- Turns a hooking finger through 90 degrees and takes the pull when it drags a tote.
- Datum: the front face of the block that holds it.
- Runs in a bronze bush, bore 12, from the face to 20 behind it. Behind that is open space, 10.5 round the axis, up to the servo's case 30 back.
- Behind, a servo's steel horn, 7 wide and 17 long, lies 24.5 to 29 back. Servo torque: 3 N m at most.
- In front, an 8 mm thick finger blade must turn with it and stay clear of the block. Its hole can follow this part.
- Pull: 200 N forward at stall, up to 100 off the axis.
- The blade gets bent in accidents and must be changeable from the front.
- 2,000 a year.

The pull tries to draw the spindle out forwards, and the servo must not feel it. So I turn the spindle with an 18 mm head that bears behind the bush. It has 0.3 of end play there, so it turns freely.

A slot across the back of the head, 7.1 wide and 4 deep, takes the servo's horn. It passes torque but no pull, and forgives a small misalignment.

In front two flats, 10 apart and 7.5 long, turn the blade. They begin 0.3 ahead of the block, and the pull holds the blade off it. Without a pull the spindle alone could slide back 0.3, and the blade would rub on the block as it turns. So a bought shim ring 12 x 18 x 0.2 goes on the shank between them. It keeps the blade 0.2 clear and leaves 0.1 of play in front, so 0.4 in all. It must go back on whenever the blade is changed. An M6 thread in the tip holds the blade with a screw and washer, so it changes from the front. The tip ends 0.5 short of the blade's face, so the washer clamps the blade. With a flush tip the washer would land on the tip, and a blade slightly under 8 would stay loose.

The worst bending is 200 N x 100 mm = 20 N m where the 11.95 shank leaves the bush. Less the threaded hole and the flats, that gives about 130 MPa. C45 takes it; aluminium would wear in the slot. It is blackened.

The model, in build123d:

```python
"""Finger spindle. z outward from the block's front face. Its shoulder takes the pull, the servo's horn lies in its slot, two flats turn the finger."""

from typing import NamedTuple
from build123d import *

AHEAD = Vector(1, 0, 0)
UP = Vector(0, 0, 1)
BOTH = (1, -1)
CUT = Mode.SUBTRACT
PITCH = {3: 0.5, 4: 0.7, 5: 0.8, 6: 1, 8: 1.25, 10: 1.5, 12: 1.75}  # ISO 261 coarse
FINGER_T = 8
HORN_W = 7
HORN_SLOT = 4


def outline(*corners):
    """A closed sketch through corners (u, v) or (u, v, radius)."""
    with BuildSketch(mode=Mode.PRIVATE) as sketch:
        Polygon(*[corner[:2] for corner in corners], align=None)
        for radius in sorted({corner[2] for corner in corners if len(corner) > 2}):
            fillet([sketch.vertices().sort_by_distance((*c[:2], 0))[0] for c in corners if c[2:] == (radius,)], radius)
    return sketch.sketch


def panel(u0, u1, v0, v1, radius=0):
    """A rectangle between limits, with round corners."""
    with BuildSketch(mode=Mode.PRIVATE) as sketch:
        with Locations(((u0 + u1) / 2, (v0 + v1) / 2)):
            if radius:
                RectangleRounded(abs(u1 - u0), abs(v1 - v0), radius)
            else:
                Rectangle(abs(u1 - u0), abs(v1 - v0))
    return sketch.sketch


def pad(width, height, radius=0, at=(0, 0)):
    """A rectangle about its middle."""
    return panel(at[0] - width / 2, at[0] + width / 2, at[1] - height / 2, at[1] + height / 2, radius)


def along_z(sketch, start, end, mode=Mode.ADD):
    """Extrudes an (x, y) sketch."""
    extrude(Plane.XY.offset(min(start, end)) * sketch, abs(end - start), dir=UP, mode=mode)


def turned(*corners, mode=Mode.ADD):
    """Revolves (diameter, z) corners about Z."""
    revolve(Plane.XZ * outline(*[(corner[0] / 2, *corner[1:]) for corner in corners]), Axis.Z, mode=mode)


def facing(at, way, x_dir=None):
    """The place whose z axis points that way."""
    way = Vector(way)
    return Plane(origin=at, z_dir=way, x_dir=x_dir or (AHEAD if abs(way.X) < 1e-9 else UP.cross(way))).location


class Screws(NamedTuple):
    """A pattern of like screws: seats are where the heads bear, out is the way the heads point."""
    kind: str
    d: int
    length: int
    out: Vector
    seats: list

    def places(self):
        return [facing(seat, self.out) for seat in self.seats]

    def side(self, s):
        """The pattern as drawn (1), or mirrored to the right side (-1)."""
        return self._replace(out=Vector(self.out.X, s * self.out.Y, self.out.Z), seats=[(x, s * y, z) for x, y, z in self.seats])


def drilled(screws, *corners):
    with BuildPart(mode=Mode.PRIVATE) as cutter:
        turned((0, corners[0][1]), *corners)
    with Locations(*screws.places()):
        add(cutter.part, mode=CUT)


def tap_blind(*patterns):
    """Blind holes: the thread runs two pitches past the screw's tip, the drill three more."""
    for screws in patterns:
        pitch = PITCH[screws.d]
        core, thread = round(screws.d - pitch + 0.01, 1), -screws.length - 2 * pitch
        drilled(screws, (screws.d, 0), (screws.d, thread), (core, thread), (core, thread - 3 * pitch), (0, thread - 3 * pitch - 0.3 * core))


WASHER_T = 1.6
FINGER_BUSH = (12, 14, 20)
SPINDLE_FLATS = 10
TIP_SET_BACK = 0.5  # from the blade's face, so that the washer clamps the blade and not the tip
FINGER_SCREW = Screws("Button", 6, 12, UP, [(0, 0, FINGER_T + 0.3 + WASHER_T)])

d, back, tip = FINGER_BUSH[0] - 0.05, -FINGER_BUSH[2] - 0.3, FINGER_T + 0.3 - TIP_SET_BACK
with BuildPart() as part:
    turned((0, back - 7.8), (17, back - 7.8), (18, back - 7.3), (18, back), (d, back), (d, tip - 0.4), (d - 0.8, tip), (0, tip))
    for s in BOTH:
        along_z(panel(s * SPINDLE_FLATS / 2, s * d, -d, d), 0.3, tip, CUT)  # a shim ring 0.2 thick lies behind the blade
    along_z(pad(HORN_W + 0.1, 20), back - 7.8, back - 7.8 + HORN_SLOT, CUT)
    tap_blind(FINGER_SCREW)

result = part.part
```
